Two of these stand on a sliding carriage and hold the ends of a robot arm's lower pivot, so 120 are needed a year. From the pivot's axis, the carriage plate lies 88 mm below and ends 65 mm behind. The pivot's cap enters from outside: a 50 mm sleeve, and an 88 mm flange with four M6 screws on a 70 mm circle at 45°. Sunk screw heads in the carriage begin 34.7 mm outside the lug's inner face and must stay clear of weld. On one of the two lugs a 15 mm thick rod bracket is welded flat to the outer face; its feet stand on the carriage from 48 to 15 mm ahead of the axis and from 15 to 35 mm behind it. Each lug takes 9 kN downward and, when the waist brakes, up to 43 kN fore and aft. Bag dust is everywhere.

The fore-and-aft force governs. At 88 mm above the carriage it bends the foot with 43 × 0.088 = 3.8 kN m. A foot 140 mm long in 20 mm plate has a modulus of 65 cm³, so it sees 58 MPa. The weld must match that, and on a square foot it can't: two 6 mm fillets have only 27 cm³ and would see 138 MPa, to and fro with the braking, which tires them. So both long edges of the foot are bevelled 9 mm at 45°, which leaves a 2 mm land between them, and the joint is welded right through.

The foot runs from 75 mm ahead of the axis to 65 behind, flush with the carriage's edge. Straight flanks run from it to an eye of 50 mm radius, which gives the cap's flange a full seat and leaves 25 mm of steel round the bore. At 20 mm thick the lug leaves 14.7 mm to the screw heads, room for the outer weld. Where the rod bracket's feet stand, the outer weld is ground flush before the bracket goes on.

S355 plate is laser-cut, bevelled along its foot and welded on. The 50 mm bore and the four M6 threads are made afterwards, because welding would pull two finished bores out of line. Both bore edges have 0.5 mm chamfers for the sleeve.

CAD program (build123d, mm):

```python
"""Reach lug."""

import math
from build123d import *

CUT = Mode.SUBTRACT


def polar(radius, degrees):
    return radius * math.cos(math.radians(degrees)), radius * math.sin(math.radians(degrees))


def circle_of(diameter, count, start=0):
    return [polar(diameter / 2, start + k * 360 / count) for k in range(count)]


REACH_Z = 1436
BAR_T = 25
SKIM = 0.4
FACED_T = BAR_T - SKIM
FOOT_T = 20
SHELL_H = 830
FLANGE_T = 25
BASE_Z = FOOT_T + SHELL_H + FLANGE_T
BASE_TOP = BASE_Z + FLANGE_T
RISER_H = 45 + SKIM
RV_H = 105
FLOOR_Z = BASE_TOP + RISER_H + RV_H
DECK = FLOOR_Z + FACED_T
BED_TOP = 196
GUIDE_H = 55
SEAT_DEPTH = 3
REACH_DROP = REACH_Z - DECK - BED_TOP - GUIDE_H - BAR_T + SEAT_DEPTH  # from the pivot's axis down to the carriage plate
SLEEVE_D = 50
LUG_T = 20
CAP_SCREWS = circle_of(70, 4, 45)
WELD_BEVEL = 9  # on both long edges of the foot, which is welded right through


def outline(corners):
    """A polygon; a corner (x, y, r) is rounded."""
    with BuildSketch() as s:
        with BuildLine():
            Polyline(*[c[:2] for c in corners], close=True)
        make_face()
        for x, y, r in (c for c in corners if len(c) > 2):
            fillet(s.vertices().sort_by_distance((x, y, 0))[0], r)
    face = s.sketch.face()
    return face if face.normal_at().Z > 0 else -face


def belted(circles):
    """The outline that a belt takes round circles (x, y, r), listed anticlockwise; r = 0 is a corner."""
    normals = [math.degrees(math.atan2(b[1] - a[1], b[0] - a[0]) - math.acos((a[2] - b[2]) / math.dist(a[:2], b[:2])))
               for a, b in zip(circles, circles[1:] + circles[:1])]
    rim = lambda c, angle: Vector(c[:2]) + Vector(polar(c[2], angle))
    with BuildSketch() as s:
        with BuildLine():
            for k, c in enumerate(circles):
                come, go = normals[k - 1], normals[k]
                if c[2]:
                    ThreePointArc(rim(c, come), rim(c, come + (go - come) % 360 / 2), rim(c, go))
                Line(rim(c, go), rim(circles[(k + 1) % len(circles)], go))
        make_face()
    face = s.sketch.face()
    return face if face.normal_at().Z > 0 else -face


def half_section(corners):
    """Corners (radius, z) of a turned piece, ready to revolve about z."""
    return Plane.XZ * outline(corners)


def top(z):
    return Plane.XY.offset(z)


def sink(face, points, section):
    """Takes a turned tool (radius, depth) out of the part at points of a face."""
    tool = Solid.revolve(half_section([(0, 0), *[(r, -depth) for r, depth in section]]), 360, Axis.Z)
    with Locations(*[face.location * Pos(*p) for p in points]):
        add(tool, mode=CUT)


def drill(face, points, diameter, depth):
    sink(face, points, [(diameter / 2, 0), (diameter / 2, depth), (0, depth)])


shape = belted([(-75, -REACH_DROP, 0), (65, -REACH_DROP, 0), (0, 0, 50)])

with BuildPart() as p:
    with BuildSketch():
        add(shape)
        Circle(SLEEVE_D / 2, mode=CUT)
    extrude(amount=LUG_T)
    chamfer([e for e in p.edges().filter_by(GeomType.CIRCLE) if e.is_closed], 0.5)
    chamfer(p.faces().sort_by(Axis.Y)[0].edges().filter_by(Axis.X), WELD_BEVEL)
    drill(top(LUG_T), CAP_SCREWS, 6, LUG_T)

result = p.part
```
